- Closes the top of a small two-bladed rotor, so that the blades stay on their pivots and swing freely.
- Datum: rotor axis, heights from the belly of the drone's arm, mm.
- Below: the hub's three posts end at z 22.8. The middle one is 4 mm across; the two pivots, 3 mm across, stand at (±7.7, 0). Each has a 0.95 mm hole for a 1.2 x 4 mm screw with a 2.3 mm head.
- Blade roots: 2.6 thick, 3.4 in radius about the pivots, resting at z 19.95. They swing 98° each way.
- Above: another arm passes at z 25.2 when the drone folds.
- Spins at up to about 8,200 rpm; each blade then lifts 0.29 N.
- 4 per drone, so 800,000 a year.

With the posts ending at 22.8 and the blade roots at 22.55, a flat underside leaves the blades 0.25 mm to swing in, however hard the screws are driven: they clamp plate to post, not plate to blade.

The plate is an ABS moulding, 22.8 mm long and 7.4 wide with round ends, so it covers the roots. It stops at z 25, 0.2 mm below the passing arm. Screw heads sit in 2.6 mm counterbores with 1 mm of plastic under them, and so stay below the top.

Solid, it would be 2.2 mm thick and would sink as it cools. I recess the top by 1.1 mm and leave a 0.9 mm rim, a collar round each screw and short ribs to stiffen it. The recess is the same on both halves, which keeps the plate balanced.

The part in build123d (millimetres):

```python
"""Hub plate."""

import math
from build123d import *

DRAFT = 1.0
ROTOR_SCREW = dict(d=1.2, length=4, pilot=0.95, clear=1.4, bore=2.6)
CAP_Z = 22.8
HUB_TOP = 25
HUB_WIDTH = 7.4
BLADE_PIVOT = 7.7
HUB_SEAT = 23.8


def slope(height, angle=DRAFT):
    return abs(height) * math.tan(math.radians(angle))


def post(at, d, z0, z1, draft=0, plane=Plane.XY):
    """A round post of diameter d at z0; it narrows toward z1 by the draft angle, or widens if that is negative."""
    base = Plane(plane.from_local_coords((*at, z0)), x_dir=plane.x_dir, z_dir=plane.z_dir * math.copysign(1, z1 - z0))
    return Solid.make_cone(d / 2, d / 2 - slope(z1 - z0, draft), abs(z1 - z0), base) if draft else Solid.make_cylinder(d / 2, abs(z1 - z0), base)


def counterbore(screw, at, outside, seat, face, plane=Plane.XY):
    way = math.copysign(1, face - seat)
    return [post(at, screw["bore"], seat, outside - way, -0.6, plane), post(at, screw["clear"], seat - way * 0.1, face + way * 0.1, plane=plane)]


PIVOTS = [(BLADE_PIVOT, 0), (-BLADE_PIVOT, 0)]

with BuildPart() as plate:
    with BuildSketch(Plane.XY.offset(CAP_Z)):
        SlotCenterToCenter(2 * BLADE_PIVOT, HUB_WIDTH)
    extrude(amount=HUB_TOP - CAP_Z)
    fillet(plate.faces().sort_by(Axis.Z)[-1].edges(), 0.4)
    with BuildSketch(Plane.XY.offset(HUB_TOP)):
        SlotCenterToCenter(2 * BLADE_PIVOT, HUB_WIDTH - 1.8)
        Rectangle(2 * BLADE_PIVOT, 1.4, mode=Mode.SUBTRACT)
        with Locations(*PIVOTS, (0, 0)):
            Circle(2.05, mode=Mode.SUBTRACT)
        with Locations(*PIVOTS):
            with PolarLocations(2.5, 3, 0):
                Rectangle(1.4, 0.9, mode=Mode.SUBTRACT)
        mirror(about=Plane.YZ, mode=Mode.INTERSECT)
    extrude(amount=-1.1, mode=Mode.SUBTRACT)
    add([s for at in (*PIVOTS, (0, 0)) for s in counterbore(ROTOR_SCREW, at, HUB_TOP, HUB_SEAT, CAP_Z)], mode=Mode.SUBTRACT)

result = plate.part
```
